Please design the core of a 2.45 kg survey drone's body, 150 a year. It holds everything together inside a bonded 0.6 mm skin. Datum: centreline, nose, outside of belly (x left, y aft, z up), in mm.

- Wings butt against flat sides at x ±122. A 10 mm spar crosses at y 246, z 40. Two more enter the sides at y 45, z 39, run inward and 32° forward, and go 49 deep.
- Battery 145 x 50 x 35 on a 3 mm tray, centred at y 60.
- Camera 110 x 63, lens axis at y 181, looking down through glass 46 x 1.5.
- Parachute canister through the floor: x -78 to 85, y 88 to 144.
- Motor mount: plate 74 wide, underside at z 55; below it 66 wide, from y 274 aft. Thrust 23 N.
- Wing leads pass each side at y 150, z 42, in 12 mm holes.
- The parachute's bridle lies in two grooves in the belly, from x ±44, y 138 to eyes just inside the bay's walls at y 210, z 15.
- Telemetry radio 13 x 27 x 44, upright, centred at x 87, y 73.5. Arming button in the left side at y 150, z 15, in an 8 mm hole.
- Two 8 mm holes in the belly at x ±53, y 193, to check the balance.

It lands on its belly, or nose first at 5.4 m/s. Keep it light.

The core has to locate many parts, weigh little and give way at the nose. I rout it from foam from both sides and drill the side holes in a jig, so no mould is needed. Most inside corners are 6.5 mm for the cutter.

The main bay is 176 mm wide, which leaves 34 mm side walls. Cells lighten them, and the skin closes the cells. Foam stays where it works: a 16 mm web round the centre spar's hole and an 18 mm web round the lead's hole. The centre spar's holes are 9.9 mm and grip; the angled ones are 10.2 mm and slide.

A nose-first landing carries ½ x 2.45 x 5.4² = 36 J. The foam ahead of the battery is meant to crush first, and it is solid. Light foam crushes at about 0.25 MPa, so 20 mm of a solid nose, 31 mm high on average, takes 0.25 x 244 x 31 x 20 = 38 J. Seven cells of 15 x 18 mm there would save about 2 g, but they would take 0.25 x 105 x 35 x 14 = 13 J out of that and leave 25 J, about 11 J short. The solid nose has only 2 J to spare, so this needs a drop test. Do it with the angled spars in, since their ends lie only 15 mm behind the nose.

The bay's floor is at z 6. The glass sits in a 49 mm recess at z 3 over a 40 mm opening, clear of the ground.

The part in CadQuery (millimetres):

```python
"""Body core."""

import math
import cadquery as cq

SKIN_T = 0.6
PLY = 3
CORNER = 6.5  # inside corners of routed pockets
BODY_W = 244
SWEEP = 32
ROOT_X, ROOT_Y = BODY_W / 2, 26  # where the leading edge meets the body
SPAR_D = 10
SPAR_Y = 246
SPAR_Z = 40
EDGE_SPAR_U, EDGE_SPAR_Z, EDGE_SPAR_L, EDGE_SPAR_END = 16, 39, 620, 581
SPAR_SEAT = 9.9
SPAR_SOCKET = 10.2
TAIL_Y, TAIL_R, TAIL_TURN = 250, 110, 27  # the belly rises to the tail
CHIN_R, CHIN_TURN, CHIN_LINK = 150, 28, 4
BOW_R, BOW_TURN, BOW_LINK = 20, 144, 2
DECK_R, DECK_TURN = 1000, 19
TAIL_PLAN = [(ROOT_X, 303), (104, 297.5), (84, 304), (37, 336)]  # corner, hollow, end of the hollow, beside the motor
BAY_W, BAY_Y, FLOOR_Z = 176, (88, 272), 6
BATTERY_BAY_W, BATTERY_BAY_Y, BATTERY_FLOOR = 156, 32, 14
RADIO_BAY_X, RADIO_BAY_Y = 95.5, (52, 96)
CHANNEL_W = 26
CHANNEL_Z = 11
PORT_Y = 150
PORT_Z = 42
PORT_D = 12
BUTTON_Y, BUTTON_Z, BUTTON_D = PORT_Y, 15, 8  # under the left wing
SIDE_CELLS = [((92, 117), (100, 141)), ((92, 117), (159, 196)), ((94, 117), (203, 238)), ((92, 117), (254, 293)), ((99, 117), (58, 110)),
              ((41, 100), (276, 293)), ((41, 80), (276, 303)), ((41, 68), (276, 311)), ((41, 55), (276, 320))]  # x, y of the cells that the skin closes
RIGHT_CELL = ((-117, -82), (57, 84))  # none ahead of the battery: the nose is solid, to take a landing
PLATE_W = 74
PLATE_Z = 55
MOUNT_W = 66
MOUNT_SLOT_Y = 264
CAMERA_Y = 181
GLASS_Z = 3
GLASS_SEAT = 49
WINDOW_D = 40
BALANCE_X, BALANCE_Y, BALANCE_D = 53, 193, 8  # under the centre of gravity
CHUTE_AT = (-4, 116)
CAN = (116, 50, 64)
CAN_LUG = 3
CAN_END = CAN[0] / 2
WELL_X = (-CAN_END - 16, CAN_END + 31)  # the opening in the floor, from the canister's middle
PACK = (115, 49, 43)
BRIDLE_X = 44
BRIDLE_SLOT = 3.5
BRIDLE_DEEP = 2.5
BRIDLE_WELL, BRIDLE_WELL_Z = ((81, 91), (196, 228)), 20
EYE_AT = (210, 15)


def sin(degrees):
    return math.sin(math.radians(degrees))


def cos(degrees):
    return math.cos(math.radians(degrees))


def tan(degrees):
    return math.tan(math.radians(degrees))


class Profile:
    """Straights (a length) and clockwise arcs (radius, degrees), each tangent to the last. Places on it are distances from its start; "off" is outward."""

    def __init__(self, start, heading, steps):
        self.legs, self.marks = [], [0]
        for step in steps:
            radius, turn = step if isinstance(step, tuple) else (0, 0)
            self.legs.append((start, heading, radius))
            self.marks.append(self.marks[-1] + (math.radians(turn) * radius or step))
            start, heading = self.at(self.marks[-1]), heading - turn

    def leg(self, distance):
        k = max(sum(mark < distance for mark in self.marks[:-1]) - 1, 0)
        return *self.legs[k], distance - self.marks[k]

    def heading(self, distance):
        _, first, radius, run = self.leg(distance)
        return first - (math.degrees(run / radius) if radius else 0)

    def at(self, distance, off=0):
        (a, b), first, radius, run = self.leg(distance)
        now = self.heading(distance)
        da, db = (radius * (sin(first) - sin(now)), radius * (cos(now) - cos(first))) if radius else (run * cos(now), run * sin(now))
        return a + da - off * sin(now), b + db + off * cos(now)

    def inside(self, off=0):
        outline = cq.Workplane("YZ").moveTo(*self.at(0, off))
        for (_, _, radius), a, b in zip(self.legs, self.marks, self.marks[1:]):
            if radius:
                outline = outline.threePointArc(self.at((a + b) / 2, off), self.at(b, off))
            else:
                outline = outline.lineTo(*self.at(b, off))
        return outline.close()


RUN_OUT = 100  # half of this runs straight on from the belly's last arc, to just past the tail
CHIN_Y = BOW_R + (CHIN_R - BOW_R) * sin(CHIN_TURN) + CHIN_LINK * cos(CHIN_TURN)
HULL = Profile((TAIL_Y + TAIL_R * sin(TAIL_TURN) + RUN_OUT / 2 * cos(TAIL_TURN), TAIL_R * (1 - cos(TAIL_TURN)) + RUN_OUT / 2 * sin(TAIL_TURN)), 180 + TAIL_TURN,
               [RUN_OUT / 2, (TAIL_R, TAIL_TURN), TAIL_Y - CHIN_Y, (CHIN_R, CHIN_TURN), CHIN_LINK, (BOW_R, BOW_TURN), BOW_LINK, (DECK_R, DECK_TURN)])


def pocket(xs, ys, floor, radius=CORNER, height=100):
    """A block with rounded corners between two x and two y."""
    return (
        cq.Workplane(origin=(sum(xs) / 2, sum(ys) / 2, floor))
        .box(abs(xs[1] - xs[0]), abs(ys[1] - ys[0]), height, centered=(True, True, False))
        .edges("|Z")
        .fillet(radius)
    )


def both(size):
    return -size / 2, size / 2


def body_plan():
    corner, hollow, turn, end = TAIL_PLAN
    return (
        cq.Workplane()
        .moveTo(-ROOT_X, -SPAR_D)
        .lineTo(ROOT_X, -SPAR_D)
        .lineTo(*corner)
        .threePointArc(hollow, turn)
        .lineTo(*end)
        .lineTo(-end[0], end[1])
        .lineTo(-turn[0], turn[1])
        .threePointArc((-hollow[0], hollow[1]), (-corner[0], corner[1]))
        .close()
    )


def bays():
    """The battery, radio and main bays together."""
    half, front = BAY_W / 2, BATTERY_BAY_W / 2
    points = [(-front, BATTERY_BAY_Y), (front, BATTERY_BAY_Y), (front, RADIO_BAY_Y[0]), (RADIO_BAY_X, RADIO_BAY_Y[0]), (RADIO_BAY_X, RADIO_BAY_Y[1]), (half, RADIO_BAY_Y[1]),
              (half, BAY_Y[1]), (-half, BAY_Y[1]), (-half, BAY_Y[0]), (-front, BAY_Y[0])]
    hollows = [(-front, BATTERY_BAY_Y), (front, BATTERY_BAY_Y), (RADIO_BAY_X, RADIO_BAY_Y[0]), (RADIO_BAY_X, RADIO_BAY_Y[1]), (half, BAY_Y[1]), (-half, BAY_Y[1]), (-half, BAY_Y[0])]
    return (
        cq.Workplane(origin=(0, 0, BATTERY_FLOOR))
        .polyline(points)
        .close()
        .extrude(100)
        .edges("|Z")
        .filter(lambda e: (round(e.Center().x, 3), round(e.Center().y, 3)) in hollows)
        .fillet(CORNER)
    )


def bridle_slot(side, height, length=None):
    """From the parachute's door to the eye, or only so far."""
    x, y = side * BRIDLE_X, CHUTE_AT[1] + PACK[1] / 2 - 2
    dx, dy = side * (BAY_W / 2 - PLY) - x, EYE_AT[0] - 5 - y
    run = math.hypot(dx, dy)
    length = length or run
    middle = (x + dx / run * length / 2, y + dy / run * length / 2)
    return (
        cq.Workplane()
        .center(*middle)
        .slot2D(length + BRIDLE_SLOT, BRIDLE_SLOT, math.degrees(math.atan2(dy, dx)))
        .extrude(height)
    )


def core_pockets():
    """Each pocket of the body's core, from the top down."""
    beyond = TAIL_PLAN[-1][1] + 2 * CORNER
    cells = [pocket([side * x for x in xs], ys, 0) for xs, ys in SIDE_CELLS for side in (1, -1)]
    return [
        *cells,
        pocket(*RIGHT_CELL, 0),
        bays(),
        # strap channel
        pocket(both(CHANNEL_W), (BATTERY_BAY_Y, BAY_Y[0] + 2 * CORNER), CHANNEL_Z),
        # main bay
        pocket(both(BAY_W), BAY_Y, FLOOR_Z),
        # window seat and window
        cq.Workplane(origin=(0, CAMERA_Y, GLASS_Z)).circle(GLASS_SEAT / 2).extrude(100),
        cq.Workplane(origin=(0, CAMERA_Y, 0)).circle(WINDOW_D / 2).extrude(100),
        # parachute well
        pocket([CHUTE_AT[0] + x for x in WELL_X], [CHUTE_AT[1] + y for y in both(CAN[1] + 2 * CAN_LUG)], 0, 3.5),
        # motor plate seat and motor slot
        pocket(both(PLATE_W), (MOUNT_SLOT_Y - CORNER, beyond), PLATE_Z),
        pocket(both(MOUNT_W), (MOUNT_SLOT_Y, beyond), 0),
    ]


def core_bores():
    """Mouth, way, diameter and depth of each hole in the body's sides."""
    wall = ROOT_X - BAY_W / 2 + 5
    socket = EDGE_SPAR_L - EDGE_SPAR_END + EDGE_SPAR_U * tan(SWEEP) + 1
    holes = [((ROOT_X, BUTTON_Y, BUTTON_Z), (-1, 0, 0), BUTTON_D, wall)]
    for side in (1, -1):
        holes += [((side * ROOT_X, SPAR_Y, SPAR_Z), (-side, 0, 0), SPAR_SEAT, wall), ((side * ROOT_X, PORT_Y, PORT_Z), (-side, 0, 0), PORT_D, wall),
                  ((side * ROOT_X, ROOT_Y + EDGE_SPAR_U / cos(SWEEP), EDGE_SPAR_Z), (-side * cos(SWEEP), -sin(SWEEP), 0), SPAR_SOCKET, socket)]
    return holes


def belly_pockets():
    """Each small pocket in the core's underside."""
    sides = (1, -1)
    return [
        # bridle wells
        *[pocket([side * x for x in BRIDLE_WELL[0]], BRIDLE_WELL[1], 0, 3.5, BRIDLE_WELL_Z) for side in sides],
        # bridle grooves and their mouths
        *[bridle_slot(side, BRIDLE_DEEP) for side in sides],
        *[bridle_slot(side, FLOOR_Z + 0.5, 12) for side in sides],
        # balance holes
        *[cq.Workplane(origin=(side * BALANCE_X, BALANCE_Y, 0)).circle(BALANCE_D / 2).extrude(FLOOR_Z + 0.5) for side in sides],
    ]


def make_body_core():
    core = HULL.inside(-SKIN_T).extrude(BODY_W, both=True).intersect(body_plan().extrude(100))
    for tool in core_pockets():
        core = core.cut(tool)
    for mouth, way, diameter, depth in core_bores():
        start = cq.Vector(*mouth) - cq.Vector(*way) * SPAR_D
        core = core.cut(cq.Solid.makeCylinder(diameter / 2, depth + SPAR_D, start, cq.Vector(*way)))
    for tool in belly_pockets():
        core = core.cut(tool)
    return core


result = make_body_core()
```
